- Shields the top end of a cable run on a robot's lower arm, where the cables leave a clamp and bend away.
- Datum: the clamp's centre, on the arm's mounting pad; distances go up the arm, across it and outward.
- The clamp is 30 mm long, 66 wide and 48 high. Two M6 screws pass through it into the arm, 25 mm to either side of centre, and can hold this part too.
- The cable sleeve is 37 mm thick, with its middle 24 mm off the pad.
- Below, another cover ends at −19. To one side, a plate's edge runs 48 mm from centre.
- Shield the cables to at least 50 mm above the clamp's centre.
- Hoses brush past it, and spatter lands on it.
- 1,000 a year.

Spatter and passing hoses come from the front and sides, so a channel open at top and bottom is all that's needed. It is one piece of 2 mm S235, laser-cut with two folds.

The face runs from 16 mm below the clamp's centre to 55 above, which covers the clamp and the start of the cables' bend, and leaves 3 mm to the cover below. It lies directly on the clamp. Two 6.6 mm holes, 50 mm apart, share the clamp's screws, so the arm needs no extra threads.

The sides are 48 mm high overall, and end 2 mm short of the pad's plane. The face therefore sits down on the clamp before the sides can touch the arm. They stand 81 mm apart inside, 7.5 mm clear of the clamp on each side. Outside, the cap is 85 mm wide and misses the neighbouring plate by 5.5 mm.

It is tumbled and powder-coated, so no raw edge meets a cable.

The part in build123d (millimetres):

```python
"""Arm cap. x runs up the arm, y across it, and z from the face's outside in toward the arm. The clamp's centre on the pad is at (590, 0, 50)."""

import math
from dataclasses import dataclass, replace
from build123d import *

X, Y, Z = Vector(1, 0, 0), Vector(0, 1, 0), Vector(0, 0, 1)
CUT = Mode.SUBTRACT
PITCH = {4: 0.7, 5: 0.8, 6: 1, 8: 1.25, 10: 1.5, 12: 1.75, 16: 2, 20: 2.5, 30: 2}
CLEARANCE = {4: 4.5, 5: 5.5, 6: 6.6, 8: 9, 10: 11, 12: 13.5, 16: 17.5, 20: 24}
HEAD = {4: (7, 3), 5: (8.5, 4), 6: (10, 5), 8: (13, 6), 10: (16, 8), 12: (18, 10), 16: (24, 14), 20: (30, 17)}  # ISO 4762: head, key
DRILL_POINT = 140


def facing(at, way, across=None):
    """A place whose z points along way."""
    return Plane(origin=at, z_dir=way, x_dir=across or (Y if abs(way.X) > 0.9 else X)).location


def corners(x0, x1, y0, y1, *radius):
    return tuple((x, y, *radius) for x, y in ((x0, y0), (x1, y0), (x1, y1), (x0, y1)))


def centred(length, width, *radius):
    return corners(-length / 2, length / 2, -width / 2, width / 2, *radius)


@dataclass(frozen=True)
class Holes:
    """Holes that go into a face. thread, tapped: size and length of a thread; sink: (diameter, height) of a counterbore above the face."""

    face: Location
    spots: tuple
    d: float
    depth: float
    blind: bool = False
    thread: int = 0
    tapped: float = 0
    sink: tuple = ()
    reamed: bool = False


def tapped_holes(face, spots, size, length, through=False):
    pitch = PITCH[size]
    depth = length if through else length + math.ceil(3 * pitch)
    return Holes(face, spots, round(size - pitch + 0.01, 1), depth, not through, size, length)


@dataclass(frozen=True)
class Bolts:
    """Cap screws that draw a piece of thickness grip onto a face."""

    face: Location
    spots: tuple
    size: int
    length: int
    grip: float

    def on(self, place):
        return replace(self, face=place * self.face)

    def seen_from(self, place):
        return self.on(place.inverse())

    def clear(self, sink=0, depth=0):
        seat = (HEAD[self.size][0] + 2, sink) if sink else ()
        return Holes(self.face * Pos(0, 0, self.grip), self.spots, CLEARANCE[self.size], depth or self.grip, sink=seat)

    def tapped(self, through=0):
        length = through or math.ceil(self.length - self.grip + 1.5 * PITCH[self.size])
        return tapped_holes(self.face, self.spots, self.size, length, bool(through))

    def heads(self):
        return [self.face * Pos(x, y, self.grip) for x, y in self.spots]


@dataclass(frozen=True)
class Sheet:
    """A sheet on z = 0. A flange (start, end, height) folds up from an edge that has the sheet on its left."""

    thickness: float
    outline: tuple
    holes: tuple = ()
    flanges: tuple = ()
    windows: tuple = ()

    @property
    def radius(self):
        return 1.25 * self.thickness


@dataclass(frozen=True)
class Clamp:
    """A block clamp for cables that run along x; bores are (diameter, height)."""

    width: float
    height: float
    bores: tuple
    screw: int

    def bolts(self, cover=0):
        return Bolts(Pos(), ((0, 8 - self.width / 2), (0, self.width / 2 - 8)), 6, self.screw, self.height + cover)

    def pad(self, length=0):
        return centred(length or CLAMP_LENGTH + 4, self.width + 4, 6)


CLAMP_LENGTH = 30
SLEEVE_D = 37
CONDUIT_D = 56
SLEEVE_CLAMP = Clamp(66, 48, ((SLEEVE_D, 24),), 60)
TWIN_CLAMP = Clamp(88, 113, ((SLEEVE_D, 24), (CONDUIT_D, 76)), 120)
ARM_PAD_Y = 324
ARM_CLAMPS = {
    "loop head": (TWIN_CLAMP, facing((22, ARM_PAD_Y, 340), Y, Z)),
    "arm low": (SLEEVE_CLAMP, facing((36, ARM_PAD_Y, 470), Y, Z)),
    "arm high": (SLEEVE_CLAMP, facing((36, ARM_PAD_Y, 590), Y, Z)),
}
ARM_COVER_AT = facing((36, ARM_PAD_Y + SLEEVE_CLAMP.height + 2, 0), -Y, Z)
ARM_COVER, ARM_CAP = (Sheet(2, corners(low, high, -38, 38), (SLEEVE_CLAMP.bolts(2).on(ARM_CLAMPS[clamp][1]).seen_from(ARM_COVER_AT).clear(depth=2),),
                            (((low, -38), (high, -38), 48), ((high, 38), (low, 38), 48))) for clamp, low, high in (("arm low", 435, 571), ("arm high", 574, 645)))


def edges_of(points):
    """A closed outline through (x, y) or (x, y, corner radius), as lines (start, end) and arcs (start, middle, end)."""
    turns = []
    for before, here, after in zip((points[-1], *points), points, (*points[1:], points[0])):
        corner = Vector(here[:2])
        back, on = (Vector(before[:2]) - corner).normalized(), (Vector(after[:2]) - corner).normalized()
        if len(here) == 2:
            turns.append((corner,))
            continue
        half = math.acos(back.dot(on)) / 2
        leg, rise = here[2] / math.tan(half), here[2] / math.sin(half) - here[2]
        turns.append((corner + back * leg, corner + (back + on).normalized() * rise, corner + on * leg))
    edges = []
    for turn, following in zip(turns, (*turns[1:], turns[0])):
        edges += [turn] * (len(turn) == 3) + [(turn[-1], following[0])] * ((following[0] - turn[-1]).length > 1e-6)
    return edges


def outline(points):
    return Face(Wire([Edge.make_three_point_arc(*edge) if len(edge) == 3 else Edge.make_line(*edge) for edge in edges_of(points)]))


def side(y):
    """Sketches in x and z, at y; they grow toward -y."""
    return facing((0, y, 0), -Y)


def slab(points, on, height, edge=0, draft=0, mode=Mode.ADD):
    """An outline extruded from a face. edge rounds both rims, or only the far one of a drafted slab."""
    with BuildPart(mode=Mode.PRIVATE) as body:
        extrude(outline(points), abs(height), dir=(0, 0, math.copysign(1, height)), taper=draft)
        if edge:
            rims = body.edges().group_by(Axis.Z)
            fillet(rims[-1] if draft else rims[0] + rims[-1], edge)
    add(on * body.part, mode=mode)


def drill(*groups):
    cutters = []
    for holes in groups:
        r = holes.d / 2
        mouth = (holes.thread or holes.d) / 2
        point = r / math.tan(math.radians(DRILL_POINT / 2)) * holes.blind
        profile = [(0, -holes.depth - point)]
        if holes.thread and holes.tapped < holes.depth:
            profile += [(r, -holes.depth), (r, -holes.tapped), (mouth, -holes.tapped), (mouth, 0)]
        else:
            profile += [(mouth, -holes.depth), (mouth, 0)]
        profile += [(holes.sink[0] / 2, 0), (holes.sink[0] / 2, holes.sink[1]), (0, holes.sink[1])] if holes.sink else [(0, 0)]
        hole = Solid.revolve(Face(Wire.make_polygon([(r, 0, z) for r, z in profile])), 360, Axis.Z)
        cutters += [holes.face * Pos(x, y) * hole for x, y in holes.spots]
    if cutters:
        add(cutters, mode=CUT, clean=False)


def flange_place(start, end):
    """At a bend's start: x out of the sheet's edge, y along it."""
    along = (Vector(end) - Vector(start)).normalized()
    return facing(start, Z, along.cross(Z))


sheet = ARM_CAP

t, r = sheet.thickness, sheet.radius
with BuildPart() as piece:
    slab(sheet.outline, Pos(), t)
    for start, end, height in sheet.flanges:
        section = ((0, 0), (r + t, 0, r + t), (r + t, height), (r, height), (r, t, r), (0, t))
        slab(section, flange_place(start, end) * side(0), -math.dist(start, end))
    for face, window in sheet.windows:
        slab(window, face, -t, mode=CUT)
    drill(*sheet.holes)

result = piece.part
```
